A safety scanner of 250 g must hang on a cart's side wall so that its beam can be set 1° down toward the cart's end and then locked. Two per cart, 300 a year. Datum: the scanner's axis at its base; y points to the wall.

The wall's outer face is at y 14.5, upright, 3 mm thick, and cut off 3 below the base. It offers a 4 mm dowel that sticks out 3 mm, at x 0 and 23 below the base, and M4 threads at x ±20 on the same level. The scanner has four M4 threads from below, on a 40 mm square turned by 45°. The one at y 28 lies behind the wall, where the bracket can't reach it. The cart's skin is at y -48, and a lamp's board behind it comes in to y -40, with its top edge 1 below the base. Setting range: 3° each way. Jolts reach 3 g.

The setting needs a fixed centre and a clamp, so the upright leg pivots on the dowel and two screws lock it. Their slots stand upright, 7 long and 4.5 wide. At a lever of 20, 3° moves a screw by 1.05, and the slot allows 1.5. The dowel's hole is 4.03, close enough that the beam doesn't shift as the screws are tightened.

The shelf is 72 wide and reaches out to y -36, 4 short of the lamp's board. It has three holes of 4.5, at (±28.3, 0) and (0, -28.3). The fourth thread stays unused, which a 250 g scanner allows: 3 g makes 7 N.

One bend joins shelf and leg, in 3 mm 5052-H32, which folds without cracking at a tight radius. At that thickness the leg is as deep as the dowel stands out.

The part in FreeCAD (millimetres):

```python
"""Lidar bracket."""

import math
import FreeCAD as App
import Part
from FreeCAD import Vector

FRAME = 3
PILLAR_Y = 220
PILLAR_D = 25
RAIL_Y = PILLAR_Y + PILLAR_D / 2
LIDAR_Y = 250
LIDAR_TURN = 45
LIDAR_PITCH = 40
LIDAR_SCAN = 62
SCAN_Z = 196
LIDAR_Z = SCAN_Z - LIDAR_SCAN
LIDAR_SHELF = 36
LIDAR_SCREW_Z = 111
LIDAR_SCREW_PITCH = 40
LIDAR_SLOT = 7
DOWEL_D = 4
DOWEL_HOLE = DOWEL_D + 0.03
CLEAR = {3: 3.4, 4: 4.5, 5: 5.5, 6: 6.6, 8: 9}  # ISO 273 medium
UP = Vector(0, 0, 1)
DOWN = Vector(0, 0, -1)
BOTH = (-1, 1)


def grid(dx, dy, x=0, y=0):
    return [(x + i * dx / 2, y + j * dy / 2) for i in BOTH for j in BOTH]


def line(a, b):
    return Part.LineSegment(a, b).toShape()


def arc(a, b, c):
    return Part.Arc(a, b, c).toShape()


def bent_sheet(wall, bottom):
    """The shelf and the wall below it, with the bend between them."""
    def point(y, z):
        return Vector(-LIDAR_SHELF, y, z)

    inner, outer = FRAME, 2 * FRAME
    y, z = wall - outer, -outer  # centre of the bend
    c = math.cos(math.radians(45))
    profile = Part.Wire([
        line(point(wall, bottom), point(wall, z)),
        arc(point(wall, z), point(y + outer * c, z + outer * c), point(y, 0)),
        line(point(y, 0), point(-LIDAR_SHELF, 0)),
        line(point(-LIDAR_SHELF, 0), point(-LIDAR_SHELF, -FRAME)),
        line(point(-LIDAR_SHELF, -FRAME), point(y, -FRAME)),
        arc(point(y, -FRAME), point(y + inner * c, z + inner * c), point(wall - FRAME, z)),
        line(point(wall - FRAME, z), point(wall - FRAME, bottom)),
        line(point(wall - FRAME, bottom), point(wall, bottom)),
    ])
    return Part.Face(profile).extrude(Vector(2 * LIDAR_SHELF, 0, 0))


def upright_slot(x, y, z, length, width, depth):
    """A slot around (x, y, z) that goes in along -y."""
    r = width / 2
    h = length / 2 - r
    profile = Part.Wire([
        line(Vector(x + r, y, z - h), Vector(x + r, y, z + h)),
        arc(Vector(x + r, y, z + h), Vector(x, y, z + h + r), Vector(x - r, y, z + h)),
        line(Vector(x - r, y, z + h), Vector(x - r, y, z - h)),
        arc(Vector(x - r, y, z - h), Vector(x, y, z - h - r), Vector(x + r, y, z - h)),
    ])
    return Part.Face(profile).extrude(Vector(0, -depth, 0))


LIDAR_THREADS = [Vector(x, y, 0) for x, y in grid(LIDAR_PITCH, LIDAR_PITCH)]
LIDAR_FEET = [App.Rotation(UP, LIDAR_TURN).multVec(spot) for spot in LIDAR_THREADS[:3]]  # the fourth lies behind the wall


def make_lidar_bracket():
    """Its origin lies under the lidar's axis. It tilts about the dowel, and two screws in slots clamp it."""
    wall, pivot = LIDAR_Y - RAIL_Y - FRAME, LIDAR_SCREW_Z - LIDAR_Z
    bracket = bent_sheet(wall, pivot - 10)
    cuts = [Part.makeCylinder(DOWEL_HOLE / 2, FRAME, Vector(0, wall, pivot), Vector(0, -1, 0))]
    for side in BOTH:
        cuts.append(upright_slot(side * LIDAR_SCREW_PITCH / 2, wall, pivot, LIDAR_SLOT, CLEAR[4], FRAME))
    for foot in LIDAR_FEET:
        cuts.append(Part.makeCylinder(CLEAR[4] / 2, FRAME, foot, DOWN))
    for tool in cuts:
        bracket = bracket.cut(tool)
    return bracket


result = make_lidar_bracket()
Part.show(result)
```
